One end of a grab's head is open and shows hoses and a hydraulic motor. Please close it with a removable cover that keeps rubble out.

The head is an upside-down U. Measure heights from its lower edge and depths from the rotation axis.
- Walls: inner faces 298 mm apart, ending at depth 143.
- Roof: underside at 131, top at 139, inside bend radius 10.
- Each wall has two 9 mm holes for M8 bolts at depth 132, heights 16 and 98. Bolts go in from outside; nobody can reach behind once the cover is on.
- Valve heads inside reach out to depth 132, between the walls.
- Stay within depth 190.

The bent walls vary, so the cover must go in without force. It meets falling rubble, rain and mud but carries no working load. Yearly need: 200.

A folded sheet closes the end and makes its own fixing flanges. The cover is 4 mm S235, laser cut, folded three times and powder coated.

It is 296 mm wide, leaving 1 mm a side for the variation of the walls. Once the cover is in, shims slid between flange and wall fill the play that is left under the bolts; without them, tightening would bend the flanges. The face stands at depth 172, so its inside is 36 mm clear of the valve heads. The side flanges are 54 mm deep and reach 25 mm inside the walls, enough to take the bolts.

Above height 116 the flanges step back, because the roof's bend starts at 121 and would foul them. A lip along the top closes the gap to the roof and stops 2 mm short of it.

The bolts' nuts cannot be held from behind, so the flanges have 10.5 mm holes for M8 weld nuts.

The model, in build123d:

```python
"""Rear cover.

Its outer face lies on z = 0, which is depth 172, and its flanges point to -z, toward the rotation axis.
y is the height above the head's lower edge; in the constants that edge lies at 732.
"""

import math
from build123d import *

LEAD = 1  # the side flanges end this far below the top of the lip
HEAD_BOTTOM = 732
HEAD_L = 286
HEAD_W = 314
HEAD_T = 8
COVER_X, COVER_TOP, COVER_T, COVER_BEND, COVER_FLANGE, COVER_STEP, COVER_GAP = 172, 870, 4, 4, 54, 848, 2
COVER_BOLT_X, COVER_BOLT_Z = 132, (748, 830)
COVER_PLAY = 1
WELD_NUT_HOLE = 10.5
UNION_HOLE = 17


def polar(centre, radius, angle):
    return centre[0] + radius * math.cos(math.radians(angle)), centre[1] + radius * math.sin(math.radians(angle))


def bearing(start, end):
    return math.degrees(math.atan2(end[1] - start[1], end[0] - start[0]))


COVER_W, COVER_H = HEAD_W - 2 * (HEAD_T + COVER_PLAY), COVER_TOP - HEAD_BOTTOM
COVER_LIP = COVER_X - HEAD_L / 2 - COVER_GAP


def belt(*wheels):
    """The face inside a belt that runs anticlockwise round wheels (x, y, r). No r is a corner, a negative r a hollow."""
    wheels, spans = [(*wheel, 0)[:3] for wheel in wheels], []
    for start, end in zip(wheels, wheels[1:] + wheels[:1]):
        way = bearing(start, end) + math.degrees(math.asin((start[2] - end[2]) / math.dist(start[:2], end[:2])))
        spans.append((polar(start, start[2], way - 90), polar(end, end[2], way - 90), polar((0, 0), 1, way)))
    with BuildSketch() as face:
        with BuildLine():
            for (start, end, way), (after, _, _) in zip(spans, spans[1:] + spans[:1]):
                Line(start, end)
                if math.dist(end, after) > 1e-6:
                    TangentArc(end, after, tangent=way)
        make_face()
    return face.sketch


def channel(width, depth, thickness, radius):
    """The section of a U whose back lies on y = 0 and whose legs point to -y."""
    with BuildSketch() as section:
        for inset, mode in ((0, Mode.ADD), (thickness, Mode.SUBTRACT)):
            half, bend = width / 2 - inset, radius + thickness - inset
            add(belt((-half, -depth), (half, -depth), (half - bend, -inset - bend, bend), (bend - half, -inset - bend, bend)), mode=mode)
    return section.sketch


def cover_flange():
    """A side flange of a head cover, as (depth from the face, height): it steps down to pass under the head's bend."""
    bend, step = COVER_BEND + COVER_T, COVER_STEP - HEAD_BOTTOM
    return [(bend, 0), (COVER_FLANGE, 0), (COVER_FLANGE, step), (COVER_LIP, step), (COVER_LIP, COVER_H - LEAD),
            (bend + COVER_T / 2, COVER_H - LEAD), (bend + COVER_T / 2, COVER_H - bend), (bend, COVER_H - bend)]


ports = []

bend = COVER_BEND + COVER_T
with BuildPart() as part:
    with BuildSketch(Plane.XZ):
        add(channel(COVER_W, COVER_FLANGE, COVER_T, COVER_BEND))
    extrude(amount=-COVER_H)
    with BuildSketch(Plane.ZY):
        add(belt((0, 0), (0, COVER_H - bend), *[(-depth, height) for depth, height in cover_flange()[-2:0:-1]]))
    extrude(amount=COVER_W, both=True, mode=Mode.INTERSECT)
    with BuildSketch(Plane.YZ):  # the lip along the top
        add(channel(2 * COVER_H, COVER_LIP, COVER_T, COVER_BEND))
        split(bisect_by=Plane.YZ)
    extrude(amount=COVER_W / 2 - bend, both=True)
    with Locations(*[Plane((0, z - HEAD_BOTTOM, COVER_BOLT_X - COVER_X), z_dir=(1, 0, 0)) for z in COVER_BOLT_Z]):
        Hole(WELD_NUT_HOLE / 2)
    if ports:
        with Locations(*ports):
            Hole(UNION_HOLE / 2)

result = part.part
```
